All the grinding water, up to 3 L/min with silicon sludge, ends in a tray on the machine's cast bed. Please design the tray.

The datum is the middle of the bed's top face, which is 730 mm wide and 500 mm deep. A plinth, 680 x 200 mm and 60 mm high, rises through the tray. A collar of 1.5 mm sheet, 683 x 203 mm inside and 46 mm high, will be welded to the tray round it. The chamber's walls, 729 x 529 mm outside, hang into the tray down to 40 mm above the bed and will be welded to its sides. Frame posts leave 740 mm of width, and the doorway's lining ends 268 mm in front of the middle.

The drain pipe, 32 mm outside and 29 mm inside, goes down through the bed 230 mm to the right and 165 mm to the rear. An M12 level switch sits in the rear wall, 270 mm to the right and 25 mm up; it shuts off the water if the drain clogs. Nothing may leak onto the bed. 40 a year.

Forty trays a year do not pay for a press tool, so the tray is laser-cut from 1.5 mm 304 and folded, and its corners are welded tight. The steel stands water and sludge without a coating and takes the welds of collar, drain pipe and chamber walls.

Outside it measures 732 x 532 mm. That puts the chamber's walls just inside its own, so water running down them drops into the tray. It also leaves 4 mm to the frame posts on each side and 2 mm to the doorway's lining. The sides are 60 mm high and overlap the chamber's walls by 20 mm.

The floor's cut-out is 683 x 203 mm, the inside of the collar, which stands on its edge and leaves a 1.5 mm joint round the plinth for sealant. The drain hole matches the pipe's 29 mm bore, so no step holds sludge back.

With the drain blocked, the switch trips at about 0.244 m² x 23.5 mm = 5.7 L. The collar's rim is still 22.5 mm higher. Four screw holes, 560 x 470 mm apart, hold the tray to the bed and need sealing washers.

The model, in OpenSCAD:

```openscad
// Splash tray.

$fn = 96;

eps = 0.01;
SIDES = [-1, 1];
CLEAR_M5 = 5.5;  // clearance hole
DRAIN_X = 230;
DRAIN_Y = 165;
DRAIN_D = 32;
PLINTH_L = 680;
PLINTH_W = 200;
WET = 1.5;
CELL_W = 732;
CELL_D = 532;
TRAY_H = 60;
COLLAR_L = PLINTH_L + 6;
COLLAR_W = PLINTH_W + 6;
TRAY_SCREWS = [560, 470];
LEVEL_AT = [270, 25];  // x, and height above the tray's underside
LEVEL_D = 12;

// A vertical hole through the floor.
module drill(d, x, y) {
    translate([x, y, -eps])
        cylinder(d = d, h = WET + 2 * eps);
}

// A filled U with its lower corners rounded about centres dx apart at height z.
module trough(dx, z, r, h) {
    hull() {
        for (s = SIDES)
            translate([s * dx / 2, z])
                circle(r);
        translate([-dx / 2 - r, z])
            square([dx + 2 * r, h - z]);
    }
}

// Section of a sheet with two square bends of inside radius t.
module folded(size, h, t) {
    difference() {
        trough(size - 4 * t, 2 * t, 2 * t, h);
        trough(size - 4 * t, 2 * t, t, h + 1);
    }
}

// A sheet on z = 0 with four flanges up to h, relieved and closed for welding at the corners.
module pan(w, d, h, t) {
    rotate([90, 0, 0])
        linear_extrude(d - 4 * t, center = true)
            folded(w, h, t);
    rotate([90, 0, 90])
        linear_extrude(w - 4 * t, center = true)
            folded(d, h, t);

    flange_l = d - 2 * t - 0.4;
    flange_w = w - 2 * t - 0.4;
    for (s = SIDES) {
        translate([s * (w - t) / 2 - t / 2, -flange_l / 2, 2.5 * t])
            cube([t, flange_l, h - 2.5 * t]);
        translate([-flange_w / 2, s * (d - t) / 2 - t / 2, 2.5 * t])
            cube([flange_w, t, h - 2.5 * t]);
    }
}

// its corners are welded tight
difference() {
    pan(CELL_W, CELL_D, TRAY_H, WET);

    // collar opening
    translate([0, 0, -eps])
        linear_extrude(WET + 2 * eps)
            offset(r = WET)
                square([COLLAR_L - 4 * WET, COLLAR_W - 4 * WET], center = true);

    // drain
    drill(DRAIN_D - 2 * WET, DRAIN_X, DRAIN_Y);

    // screws
    for (i = SIDES, j = SIDES)
        drill(CLEAR_M5, i * TRAY_SCREWS[0] / 2, j * TRAY_SCREWS[1] / 2);

    // level sensor, through the back flange
    translate([LEVEL_AT[0], CELL_D / 2 + eps, LEVEL_AT[1]])
        rotate([90, 0, 0])
            cylinder(d = LEVEL_D + 0.2, h = WET + 2 * eps);
}
```
